The control panel of a pipettor needs a closed, wipeable face with eight keys that can be found by touch. Spilt liquid and 70% ethanol must not get in round them.

Datum: centre of the metal panel's front, y up the slope. The panel is 128 x 132 mm with 8 mm corners. Behind 13 mm holes at (±17, 10), (±33.5, -19) and (±13.5, -49.5), and 16 mm holes at (±43.5, -49.5), switch buttons stand 0.5 mm proud of the panel's face. They click after 0.25 mm, at 2.6 N.

A display shows through an area of 88 x 20 mm with 4 mm corners, centred at (0, 43.5); its clear window, 90 x 22 mm, lies in a panel opening of 90.4 x 22.4 mm and is bonded in from behind. An encoder neck, 7 mm wide, comes through at (0, -20). M4 panel screws sit at (±56, ±58). 200 sets a year.

One unbroken film over all eight keys leaves no gap for liquid. I use PET, 0.3 mm thick: it flexes under a finger and stands ethanol.

Each key is embossed hot, 0.6 mm high, which leaves 0.1 mm over the resting button. So the film neither holds the switch down nor wastes its short travel. The flanks slope in by 0.4 mm, which suits a shallow draw and lets the key dish when pressed. Keys are 13 and 16 mm across at the foot, like the holes beneath.

The sheet is 125.2 x 129.2 mm and stops 1.4 mm inside the panel's edge, where it can't be picked up easily. Its display opening is the visible 88 x 20 mm, so the film's margin gives the window a bonding edge. The encoder hole is 7 mm and closes round the neck. Screw holes are 4.5 mm, covered by the heads. The outline is routed after forming.

CAD program (OpenSCAD, mm):

```openscad
// Overlay.

$fn = 96;

CLEAR_M4 = 4.5;
SIDES = [-1, 1];

// Places to the left and right of the middle.
function pairs(x, ys) = [for (y = ys, s = SIDES) [s * x, y]];

HEAD_W = 132;
HOUSING_H = 136;
HOUSING_R = 10;
OVERLAY_T = 0.3;
OVERLAY_INSET = 3.4;
PANEL_SCREWS = pairs(56, [-58, 58]);
VIEW_W = 88;
VIEW_H = 20;
VIEW_R = 4;
VIEW_Y = 43.5;
SMALL_KEY = 13;
LARGE_KEY = 16;
KEY_PROUD = 0.6;
KEY_FLANK = 0.4;
SMALL_KEYS = concat(pairs(17, [10]), pairs(33.5, [-19]), pairs(13.5, [-49.5]));
LARGE_KEYS = pairs(43.5, [-49.5]);
KEY_PADS = [[SMALL_KEYS, SMALL_KEY], [LARGE_KEYS, LARGE_KEY]];
DIAL_AT = [0, -20];
ENCODER_BUSH = 7;  // the overlay closes round it
eps = 0.01;

module rounded_rectangle(w, h, r) {
    offset(r = r)
        square([w - 2 * r, h - 2 * r], center = true);
}

module face_outline(inset) {
    rounded_rectangle(HEAD_W - 2 * inset, HOUSING_H - 2 * inset, HOUSING_R - inset);
}

module overlay_outline() {
    difference() {
        face_outline(OVERLAY_INSET);
        translate([0, VIEW_Y])
            rounded_rectangle(VIEW_W, VIEW_H, VIEW_R);
        translate(DIAL_AT)
            circle(d = ENCODER_BUSH);
        for (p = PANEL_SCREWS)
            translate(p)
                circle(d = CLEAR_M4);
    }
}

// The keys on the film's back (z = 0) or on its face.
// Their flanks run on below z by eps.
module emboss(z) {
    for (pad = KEY_PADS) {
        r = (pad[1] + z - OVERLAY_T) / 2;
        for (p = pad[0])
            translate([p[0], p[1], z - eps])
                cylinder(
                    h = KEY_PROUD + eps,
                    r1 = r + eps * KEY_FLANK / KEY_PROUD,
                    r2 = r - KEY_FLANK
                );
    }
}

difference() {
    union() {
        linear_extrude(OVERLAY_T)
            overlay_outline();
        emboss(OVERLAY_T);
    }
    emboss(0);
}
```
